The roof of a robot runs out over its windscreen as a visor, and people will lean a hand on it. Stiffen it from below.

Datum: the underside of the roof, on the centre line, where the front wall, which slopes forward on its way down, meets it.

- Roof and visor are one 2 mm sheet of aluminium 5052. The visor is 120 mm wide, reaches 151 mm forward and rises 9 mm on the way.
- The front wall may be slotted.
- Load: 150 N down on the visor's front edge.
- A scanner's cap lies 38 mm below the datum, from 43 to 139 mm ahead of the wall. A microphone on the wall's inner side begins 29 mm below the datum on the centre line; its two fixing ears rise to 6 mm below it, 33 to 49 mm to either side.
- Outdoors, painted, and in plain view from the front.
- 60 a year.

Alone, the sheet would carry 150 N x 151 mm = 22.7 N m on a modulus of 80 mm³. That is 283 MPa, and it would fold. One upright rib under the middle makes a T-section with the sheet.

The rib is 4 mm plate of the same 5052, so it welds to the roof. It is 20 mm deep across the wall, where the bending is greatest, and that leaves 9 mm above the microphone. It tapers to 4 mm at both ends, where the bending is less. The T sees about 41 MPa at the wall and at most about 60 near the front tip, under the 65 to 90 at which welded 5052 yields.

It runs 135 mm each way, so the roof behind the wall takes up the moment. Its top edge has one kink and follows the visor's slope. A laser cuts the whole shape, and it is painted after welding.

The model, in OpenSCAD:

```openscad
// Visor rib. Runs under the middle of visor and roof, so that a hand can lean on the visor.
// Drawn in the robot's coordinates, forward to -x and z up: the brief's datum lies at (-324, 0, 658)

$fn = 96;

SHEET = 2;
ROOF_Z = 660;
BROW_X = -324;
VISOR_X = -475;
VISOR_RISE = 9;
VISOR_RIB = 4;
VISOR_RIB_DEPTH = 20;
VISOR_RIB_REACH = 135;

top = ROOF_Z - SHEET;
reach = VISOR_RIB_REACH;
rise = VISOR_RISE * reach / (BROW_X - VISOR_X);
corners = [
    [-reach, rise],
    [0, 0],
    [reach, 0],
    [reach, -4],
    [20, -VISOR_RIB_DEPTH],
    [-20, -VISOR_RIB_DEPTH],
    [-reach, rise - 4]
];

module rib() {
    translate([BROW_X, 0, top])
        rotate([90, 0, 0])
            linear_extrude(height = VISOR_RIB, center = true)
                polygon(corners);
}

rib();
```
